A robot's shoulder servo sits in a folded metal fork that is nominally 0.5 mm wider inside than the 47 mm over the servo's horn and idler, and from fork to fork the gap comes out between 0.2 and 0.8 mm. We need a piece to fill it on the idler's side, eight a year, put in from the fork's open end after the servo is already in it. The idler's face is 28 mm across with eight M2.5 threads on a 22 mm circle, and a screw head 5.7 mm across stands about 1.5 mm proud at its centre; the fork has a slot there, which runs out to its open end and takes the place of one of the eight screws.

If the screws had to pull the fork in by half a millimetre, they would load the servo's bearings endwise all the time. A flat shim removes that.

It is a 28 mm disc, the size of the idler's face, so the fork is supported round six of its seven screws. The nominal one is 0.5 mm 5052-H32. The same laser program cuts thinner and thicker ones, and the fitter picks the one that fills the measured gap.

The shim has to slide in sideways past the screw head at the centre. An 8 mm slot therefore runs from the middle out to the rim, with room round the 5.7 mm head. It goes in first, so it ends up opposite the fork's own slot, and one screw passes through it.

Of the seven 2.9 mm holes, six take the other screws, which also keep the shim from slipping out; the seventh lies under the fork's slot and stays empty.

CAD program (OpenSCAD, mm):

```openscad
// Shoulder shim.

$fn = 96;

CLEARANCE = 2.9;  // M2.5, ISO 273, medium
FORK_SHIM = 0.5;  // a bent fork is so much wider than its servo; a shim of 0.2 to 0.8, chosen at assembly, fills the gap

// Medium servo
horn = 28;
circle = 22;

ELBOW_SLOT = 8;

// The eight screws of a horn; a slot toward +y takes the place of one.
module bolt_circle(slotted = false) {
    for (k = [(slotted ? 1 : 0) : 7])
        rotate(45 * k)
            translate([0, circle / 2])
                children();
}

linear_extrude(FORK_SHIM)
    difference() {
        circle(d = horn);
        hull() {
            circle(d = ELBOW_SLOT);
            translate([0, horn])
                circle(d = ELBOW_SLOT);
        }
        bolt_circle(slotted = true)
            circle(d = CLEARANCE);
    }
```
